On a robot with 70 kg payload, a gripper for 15 kg wafer boats needs a front plate that carries two jaw cylinders and two keeper cylinders, 120 plates a year for a clean hall. From the plate's middle, two frame rails 12 mm thick stand behind it on edge at y = ±185; one jaw cylinder is held by captive M8 screws at (205, −20) and (270, 20) that project 10, its hoses coming from behind to its inner end at x = 185, and a keeper body 62 × 25 passes through at (0, 99) with the same screws at x = ±45, the second pair of cylinders lying half a turn round. Each jaw clamps with 360 N, 230 in front of the plate.

The jaws try to bend the plate between them with 360 × 0.23 = 83 N·m. I cut it from 12 mm 6061, 680 × 400, and weld it to the two rails. Its weakest section, across the side windows and the middle one, keeps 124 mm of metal: 83,000 / (124 × 12² / 6) = 28 MPa, even with no help from the rails.

The same 12 mm takes the M8 threads directly, as the screws project only 10.

The middle window, 340 × 124, ends 15 short of each jaw cylinder, so the hoses come up through it. The keeper windows, 70 × 33, clear their bodies by 4 all round. Four side windows of 230 × 76, or 172 cm² each with their round corners, save 4 × 172 × 1.2 × 2.7 = 2,230 g on the robot's arm. All openings repeat after half a turn, so the plate fits with either end first.

The part in FreeCAD (millimetres):

```python
"""Gripper plate."""

import FreeCAD as App
import Part
from FreeCAD import Vector

BOTH = (-1, 1)
GRIPPER_PLATE = (680, 400, 12)
JAW_CYLINDER_X = 290
JAW_CYLINDER_BOLTS = [(-85, -20), (-20, 20)]
KEEPER_Y = 99
KEEPER_BODY = (62, 25, 83)
KEEPER_LUGS = [(-45, 0), (45, 0)]


def rounded(x, y, z, w, h, r, length):
    block = Part.makeBox(w, h, length, Vector(x - w / 2, y - h / 2, z))
    corners = [e for e in block.Edges if e.BoundBox.ZLength > length / 2]
    return block.makeFillet(r, corners)


def openings(blank, cuts, z0, z1):
    """Cuts round (x, y, d) and square (x, y, w, h) openings from z0 to z1."""
    tools = []
    for x, y, *size in cuts:
        if len(size) == 1:
            tools.append(Part.makeCylinder(size[0] / 2, z1 - z0, Vector(x, y, z0)))
        else:
            tools.append(rounded(x, y, z0, *size, min(2 * (z1 - z0), min(size) / 4), z1 - z0))
    return blank.cut(tools)


def plate(w, h, t, cuts, r):
    """A flat blank on z = 0."""
    return openings(rounded(0, 0, 0, w, h, r, t), cuts, 0, t)


def on_both_halves(cuts):
    """The gripper is the same after half a turn."""
    return [(k * x, k * y, *size) for k in BOTH for x, y, *size in cuts]


def make_gripper_plate():
    tapped = [*((JAW_CYLINDER_X + x, y, 8) for x, y in JAW_CYLINDER_BOLTS), *((x, KEEPER_Y + y, 8) for x, y in KEEPER_LUGS)]
    windows = [(0, KEEPER_Y, KEEPER_BODY[0] + 8, KEEPER_BODY[1] + 8), *((195, k * 120, 230, 76) for k in BOTH)]
    return plate(*GRIPPER_PLATE, [(0, 0, 340, 124), *on_both_halves(windows + tapped)], r=15)


result = make_gripper_plate()
Part.show(result)
```
